The last turning part of a welding robot, between its final reducer and the customer's torch. Datum: the reducer's output face; z toward the tool.

- Reducer output: 50 mm across, twelve M4 threads on 38, from 15°. The fixed case, 62 across, ends at z −5.
- Tool face at z 21, to ISO 9409-1-40-4-M6: spigot 50 h8, recess 25 H7, four M6 on 40 at 45°, one 6 H7 pin hole on 40 at 0°.
- A rubber lip seal, 56 x 70 x 8, runs on it between z 3 and 12.
- Payload 6 kg, centred 50 mm ahead and 50 mm aside; torque 10 N m, 30 peak; up to 640°/s.
- Spatter and dust outside, grease inside.
- Tools are changed often.
- 300 a year.

Seal track, spigot and threads all wear, so I use C45 steel, turned from bar. The 56 mm outside is induction-hardened and ground where the lip runs; the spigot and both recesses are ground too.

At the rear a recess, 50 mm across and 4 mm deep, centres the part on the reducer's output. Its lip ends 1 mm short of the fixed case. At the front the 49.98 mm spigot and the 25 mm recess are each 6 mm long.

Tool threads and reducer screws lie on almost the same circle. Of the reducer's twelve threads I use the six that keep clear of the four M6 and the pin. Their heads rest 14 mm below the tool face, with 7 mm of steel under them. At peak torque each carries 30 N m / 19 mm / 6 = 263 N, by friction. The centre is closed, so no grease comes through it. The six screw holes do run through to the reducer's face, so the part is laid on it in face sealant.

The model, in CadQuery:

```python
"""Tool flange. Origin at the wrist centre, 91 mm behind the reducer's output face; z toward the tool."""

import math
import cadquery as cq

TOOL_L = 112  # wrist centre to the flange's face
LEAD = 0.5  # lead-in of seats and spigots; other cut edges are broken 0.3, by chamfer mill, tumbler or brush, and by hand where these don't reach
DRILL_POINT = 140
OUT_D, OUT_PCD = 50, 38  # the reducer's output
RECESS = 4  # a reducer sits this deep in the link that it centres
FLANGE_FACE = 91
TOOL_D = 56
TOOL_SPIGOT, TOOL_RECESS = 49.98, (25, 6)  # the recess's diameter and depth; the spigot is as long
TOOL_STEP = TOOL_L - TOOL_RECESS[1]
TOOL_PCD = 40


def drilled_hole(d, depth, core, drilled):
    """A blind hole of diameter d, mouth at the origin, over a deeper core drill with its point."""
    tip = core / 2 / math.tan(math.radians(DRILL_POINT / 2))
    return (
        cq.Workplane("XZ")
        .polyline([(0, -drilled - tip), (core / 2, -drilled), (core / 2, -depth), (d / 2, -depth), (d / 2, 1), (0, 1)])
        .close()
        .revolve(360, (0, 0, 0), (0, 1, 0))
        .val()
    )


out_r, tool_r, spigot_r, recess_r = OUT_D / 2, TOOL_D / 2, TOOL_SPIGOT / 2, TOOL_RECESS[0] / 2
back = FLANGE_FACE - RECESS
TOOL_LINE = [
    (0, FLANGE_FACE),
    (out_r, FLANGE_FACE),
    (out_r, back + LEAD),
    (out_r + LEAD, back),
    (tool_r - LEAD, back),
    (tool_r, back + LEAD),
    (tool_r, TOOL_STEP - 1),
    (tool_r - 1, TOOL_STEP),
    (spigot_r, TOOL_STEP),
    (spigot_r, TOOL_L - LEAD),
    (spigot_r - LEAD, TOOL_L),
    (recess_r + LEAD, TOOL_L),
    (recess_r, TOOL_L - LEAD),
    (recess_r, TOOL_STEP),
    (0, TOOL_STEP),
]
# the six of twelve that keep clear of the tool's threads and pin
TOOL_BOLTS = [
    (OUT_PCD / 2 * math.cos(math.radians(a)), OUT_PCD / 2 * math.sin(math.radians(a)))
    for a in (75, 105, 165, 195, 255, 285)
]

face = cq.Workplane("XY", origin=(0, 0, TOOL_L))

# tool threads, M6
thread = drilled_hole(6, 9, 5, 12)
tool_threads = face.polarArray(TOOL_PCD / 2, 45, 360, 4).eachpoint(lambda loc: thread.moved(loc), True)

# pin hole, reamed
pin_hole = cq.Workplane(obj=drilled_hole(6, 8, 5.8, 10)).translate((TOOL_PCD / 2, 0, TOOL_L))

result = (
    cq.Workplane("XZ")
    .polyline(TOOL_LINE)
    .close()
    .revolve(360, (0, 0, 0), (0, 1, 0))
    # output screws and their counterbores
    .copyWorkplane(face)
    .pushPoints(TOOL_BOLTS)
    .cboreHole(4.5, 7.5, TOOL_L - FLANGE_FACE - 7)
    .cut(tool_threads)
    .cut(pin_hole)
)
```
